The left foot of a 0.92 kg walking toy needs its upper shell, closed from below by a sole plate; measure from the leg's middle, y to the rear, z from the sole's rim. Two 3 mm axles, spanning x −15 to 15, lie in the sole at y −34 and 31, z 6, free to shift 1.2 mm forward, with toothed wheels of 8.3 mm radius and 22 mm width that must roll forward but lock when they shift ahead; two 3 mm ankle pins, spanning x −15 to 1, lie at y −10 and 12, z 27, pressed into slots that are open at the top, and mustn't work their way out. At assembly the shell passes over a steel leg head spanning x −9.9 to −5.7 and y −18 to 18, and it must stay covered by a shin whose edge is at z 38 and swings 5 degrees; the sole has screw holes at (0, −53), (21, −4), (−18, −21) and (2, 47.5), with seats for the shell's bosses at z 4.5, the other foot limits it to x −29, and 100,000 are made a year.

Everything in the sole goes in from above, so this shell is what keeps it there. Ribs ride on the axles and stop 0.04 mm above the ankle pins, and the four screws hold the lot.

The one-way action costs no extra piece. A fixed tooth hangs ahead of each wheel, its face 8.65 mm from the axle. The wheel's 8.3 mm teeth clear it at rest; shifted 1.2 mm ahead, they catch it about 0.7 mm deep.

ABS with a 1.6 mm wall is moulded in one upward draw, relief included. A turret rises to z 45, 7 mm inside the shin, and hides the gap as the ankle swings. The slot in its roof is 36.6 mm long, just enough for the leg's 36 mm head to pass.

CAD program (FreeCAD, mm):

```python
"""Boot left."""

import math
import FreeCAD as App
import Part
from FreeCAD import Vector

THIN_WALL = 1.6
RIB = 1.3  # at its tip
DRAFT, BOSS_DRAFT, END_DRAFT, LEAN = 0.7, 0.6, 1, 2.5  # pads, bosses, end walls, round skins at the parting
PILOT_D = 2.05
BOSS_D = 5.4
AXLE_Z = 9
ANKLE_Z = 30
LEG_X = 30


def unit(v):
    return v / v.Length


def outline(points, z=0, inset=0):
    """A closed outline through corners (x, y) or (x, y, radius), moved inward by inset."""
    if sum(a[0] * b[1] - b[0] * a[1] for a, b in zip(points, [*points[1:], points[0]])) < 0:
        points = points[::-1]
    spots, corners = [Vector(p[0], p[1], z) for p in points], []
    for k, spot in enumerate(spots):
        a, b = unit(spot - spots[k - 1]), unit(spots[(k + 1) % len(spots)] - spot)
        spot = spot + Vector(-a.y - b.y, a.x + b.x, 0) * (inset / (1 + a.dot(b)))
        turn = math.atan2(a.cross(b).z, a.dot(b))
        r = max(points[k][2] - inset * math.copysign(1, turn), 0.2) if points[k][2:] and points[k][2] else 0
        run, bulge = r * math.tan(abs(turn) / 2), r / math.cos(turn / 2) - r
        corners.append([spot - a * run, spot + unit(b - a) * bulge, spot + b * run] if r else [spot])
    edges = []
    for this, following in zip(corners, [*corners[1:], corners[0]]):
        if len(this) == 3:
            edges.append(Part.Arc(*this).toShape())
        edges.append(Part.LineSegment(this[-1], following[0]).toShape())
    return Part.Wire(edges)


def rect(x0, x1, y0, y1, r=0):
    return [(x0, y0, r), (x1, y0, r), (x1, y1, r), (x0, y1, r)]


def stroke(a, b, width, r=0):
    """The outline of a bar from a to b."""
    k = width / 2 / math.dist(a, b)
    dx, dy = (a[1] - b[1]) * k, (b[0] - a[0]) * k
    return [(a[0] - dx, a[1] - dy, r), (b[0] - dx, b[1] - dy, r), (b[0] + dx, b[1] + dy, r), (a[0] + dx, a[1] + dy, r)]


def tiers(points, levels, inset=0):
    """A faceted block: the outline at each (height, inset). With inset, the room inside it."""
    last = len(levels) - 1
    wires = []
    for k, (z, i) in enumerate(levels):
        drop = 0.4 * inset if 0 < k < last else inset
        wires.append(outline(points, z - drop, i + inset))
    return Part.makeLoft(wires, True, True)


def pad(points, tip, root, draft=DRAFT, inset=0):
    """A drafted prism that has the outline's size at its tip and grows toward its root."""
    grown = abs(root - tip) * math.tan(math.radians(draft))
    return Part.makeLoft([outline(points, tip, inset), outline(points, root, inset - grown)], True, True)


def peg(x, y, d, tip, root, draft):
    """A drafted round pin, of diameter d at its tip."""
    h, at = abs(root - tip), Vector(x, y, tip)
    cone = Part.makeCone(d / 2, d / 2 + h * math.tan(math.radians(draft)), h, at, Vector(0, 0, math.copysign(1, root - tip)))
    return cone.rotated(at, Vector(0, 0, 1), 53.13)  # keeps the seam off the axes


def even(rows, count):
    """Rows at even steps, on curves that pass through the given ones and never overshoot them."""
    steps = [math.hypot(b[0] - a[0], max(abs(v - u) for u, v in zip(a[1:4], b[1:4]))) for a, b in zip(rows, rows[1:])]
    rates = [[(v - u) / h for u, v in zip(a, b)] for a, b, h in zip(rows, rows[1:], steps)]
    slopes = [rates[0], *([2 * p * q / (p + q) if p * q > 0 else 0 for p, q in zip(a, b)] for a, b in zip(rates, rates[1:])), rates[-1]]
    out = []
    for i in range(count):
        s, k = i * sum(steps) / (count - 1), 0
        while k < len(steps) - 1 and s > steps[k]:
            s, k = s - steps[k], k + 1
        t, h = s / steps[k], steps[k]
        out.append([(1 + 2 * t) * (1 - t) ** 2 * a + t * (1 - t) ** 2 * h * p + t * t * (3 - 2 * t) * b + t * t * (t - 1) * h * q
            for a, b, p, q in zip(rows[k], rows[k + 1], slopes[k], slopes[k + 1])])
    return out


def spline(points, start, end):
    """A cubic curve that passes the points at parameters 0, 1, 2..., with the given derivatives at its ends."""
    last = len(points) - 1
    factors, rests = [0], [start]
    for k in range(1, last):
        factors.append(1 / (4 - factors[-1]))
        rests.append(((points[k + 1] - points[k - 1]) * 3 - rests[-1]) * factors[-1])
    speeds = [end]
    for factor, rest in zip(factors[::-1], rests[::-1]):
        speeds.append(rest - speeds[-1] * factor)
    speeds = speeds[::-1]
    before = [p - v / 3 for p, v in zip(points, speeds)]
    after = [p + v / 3 for p, v in zip(points, speeds)]
    poles = [points[0], after[0], *(before[k] * 2 - after[k - 1] for k in range(1, last)), before[last], points[last]]
    curve = Part.BSplineCurve()
    curve.buildFromPolesMultsKnots(poles, [4] + [1] * (last - 1) + [4], [float(k) for k in range(last + 1)], False, 3)
    return curve.toShape()


def section(y, x0, x1, depth, n, tilt, past):
    """Half a superellipse from x0 to x1 that leans in by the draft and runs a little past the parting."""
    half, slope = (x1 - x0) / 2, math.tan(math.radians(LEAN))
    fine = [(half + past * slope, -past)]
    for k in range(201):
        t = k * math.pi / 200
        z = depth * abs(math.sin(t)) ** (2 / n)
        fine.append(((half - slope * z) * math.copysign(abs(math.cos(t)) ** (2 / n), math.cos(t)), z))
    fine.append((-half - past * slope, -past))
    run = [0]
    for a, b in zip(fine, fine[1:]):
        run.append(run[-1] + math.dist(a, b))
    points, i = [], 0
    for k in range(19):
        s = run[-1] * k / 18
        while i < len(run) - 2 and run[i + 1] <= s:
            i += 1
        x, z = (a + (b - a) * (s - run[i]) / (run[i + 1] - run[i]) for a, b in zip(fine[i], fine[i + 1]))
        points.append(Vector(x0 + half + x, y + tilt * z, z))
    start, end = (unit(Vector(-slope, tilt * way, way)) * (run[-1] / 18) for way in (1, -1))
    return Part.Wire([spline(points, start, end), Part.LineSegment(points[-1], points[0]).toShape()])


def body(rows, grow=0):
    """Half a sculpted link through rows (y, x0, x1, front depth, rear depth, fullness), grown by a relief's height or shrunk by a wall."""
    rows = even([(*r[:4], r[5]) for r in rows], 2 * len(rows) + 3)
    sizes, last = [], len(rows) - 1
    for k, row in enumerate(rows):
        a, b = rows[max(k - 1, 0)], rows[min(k + 1, last)]
        ways = ((1, -1), (2, 1), (3, 1))
        slopes = [way * (b[i] - a[i]) / (b[0] - a[0]) for i, way in ways]
        mean = sum(slopes) / 3
        shift = -grow * mean / math.hypot(1, mean)
        sizes.append([row[0] + shift, *(row[i] + way * (grow * math.hypot(1, s) + s * shift) for (i, way), s in zip(ways, slopes)), row[4]])
    low, high = rows[0][0] - grow - sizes[0][0], rows[-1][0] + grow - sizes[-1][0]
    tilt = math.tan(math.radians(END_DRAFT))
    wires = []
    for k, (y, *size) in enumerate(sizes):
        y += low * max(0, 1 - 2 * k / last) ** 2 + high * max(0, 2 * k / last - 1) ** 2
        wires.append(section(y, *size, tilt * (1 - 2 * k / last), 4 - 0.3 * grow))
    return Part.makeLoft(wires, True, False, False, 8)


def emboss(shape, raised, outlines):
    """Relief on a curved skin: the outlines, up to the skin's raised copy."""
    return shape.fuse([s for o in outlines for s in pad(o, 38, -2, 0.6, 0.15).common(raised).Solids])


def dot(x, y, d):
    """The outline of a rivet's head."""
    return rect(x - d / 2, x + d / 2, y - d / 2, y + d / 2, 0.45 * d)


def boss(x, y, z):
    return peg(x, y, BOSS_D, z, 60, BOSS_DRAFT)


def pilot(x, y, z, depth):
    lead = Part.makeCone(PILOT_D / 2 + 0.5, PILOT_D / 2 - 0.1, 0.6, Vector(x, y, z - 0.1))
    return peg(x, y, PILOT_D - depth * 0.018, z + depth, z - 1, 0.52).fuse(lead)


BAR_T = 2
BAR_X = 22.3
BAR_HIP_W = 16
BAR_HEEL = 6
LINK_X = BAR_X - BAR_T - 0.2
BAR_Y, LINK_Y = -10, 12
BOOT = ((-68, -9, 6, 9, 9, 2.8), (-65, -16, 14, 14, 14, 2.8), (-58, -22, 21, 18.5, 18.5, 3), (-46, -25, 26, 23, 23, 3.2),
    (-32, -26.5, 30, 32, 32, 3.4), (-14, -26.5, 33, 34.5, 34.5, 3.4), (12, -26.5, 32.5, 34.5, 34.5, 3.4),
    (32, -23.5, 27, 31.5, 31.5, 3.2), (50, -18, 21, 23, 23, 3), (58, -11, 13, 14, 14, 2.8))  # seen from above
BOOT_RIM = 3
TURRET, TURRET_TOP = rect(-17, 17, -22, 22, 7.5), 45  # reaches up inside the shin
WHEEL_YS = (-34, 31)
WHEEL_W = 22
PAWL_AHEAD = 8.65
PAWL_ABOVE = 1.4
PIN_D = 3
ANKLE_CHEEKS = (-13.5, -3)
SOLE_SCREWS = [(0, -53, 4.5), (21, -4, 4.5), (-18, -21, 4.5), (2, 47.5, 4.5)]

axle_top, pin_top = AXLE_Z - BOOT_RIM + PIN_D / 2 + 0.04, ANKLE_Z - BOOT_RIM + PIN_D / 2 + 0.04
turret = [(20, -0.5), (TURRET_TOP - 3, 0), (TURRET_TOP, 1.5)]

boot = body(BOOT)
boot = emboss(boot, body(BOOT, 1.5), [
    *(rect(x - 1.8, x + 1.8, *y, 1) for x in (-6, 0, 6) for y in ((-41.5, -30), (-61, -55))),
    *(stroke((a, -29), (b, -45), 2.2) for a, b in ((-11.5, -12), (-16.5, -17.3), (12, 14), (17.5, 20.5)))])  # instep ribs and toe cap
boot = emboss(boot, body(BOOT, 1.2), [
    [(23, -26), (26, -40), (40, -40), (40, 18), (24, 18)], rect(-32, -21.5, -42, -24),  # side guards,
    *(dot(x, y, 2.4) for x in (-6, 0, 6) for y in (-44, -47.4)),
    *(rect(2.4 * k - 0.8, 2.4 * k + 0.8, -53.2, -50) for k in range(-6, 7))])  # rivets and a serrated band
boot = boot.fuse(tiers(TURRET, turret))

# Hollows the half shell and parts it; the bosses and ribs in keep stay standing.
keep = [
    *(boss(*s) for s in SOLE_SCREWS),
    *(pad(rect(x - RIB / 2, x + RIB / 2, y - 4.5, y + 3.5), axle_top, 50, BOSS_DRAFT)
        for x in (-WHEEL_W / 2 - 2.4, WHEEL_W / 2 + 2.4) for y in WHEEL_YS),  # these ride on the axles
    *(pad(rect(-1, 1, y - PAWL_AHEAD - 4, y - PAWL_AHEAD), AXLE_Z - BOOT_RIM + PAWL_ABOVE, 50, BOSS_DRAFT)
        for y in WHEEL_YS),  # fixed teeth: a wheel that slides ahead locks under one
    *(pad(rect(x - RIB / 2, x + RIB / 2, y - 3, y + 3), pin_top, 50, BOSS_DRAFT)
        for x in ANKLE_CHEEKS for y in (BAR_Y, LINK_Y))]  # these hold the ankle pins down
room = body(BOOT, -THIN_WALL).fuse(tiers(TURRET, turret, THIN_WALL))
boot = boot.cut(room.cut(keep).Solids)
beyond = Part.makeBox(400, 700, 100, Vector(-200, -200, -100))  # all that lies on the other side of the parting
boot = boot.cut(beyond)

boot = boot.cut([
    pad(rect(LINK_X - LEG_X - 0.9, BAR_X + BAR_T - LEG_X + 1.2, BAR_Y - BAR_HIP_W / 2 - 0.3, LINK_Y + BAR_HEEL + 0.3), 36, 50),
    *(pilot(*s, 14 if abs(s[1]) < 45 else 10) for s in SOLE_SCREWS)])

result = boot
Part.show(result)
```
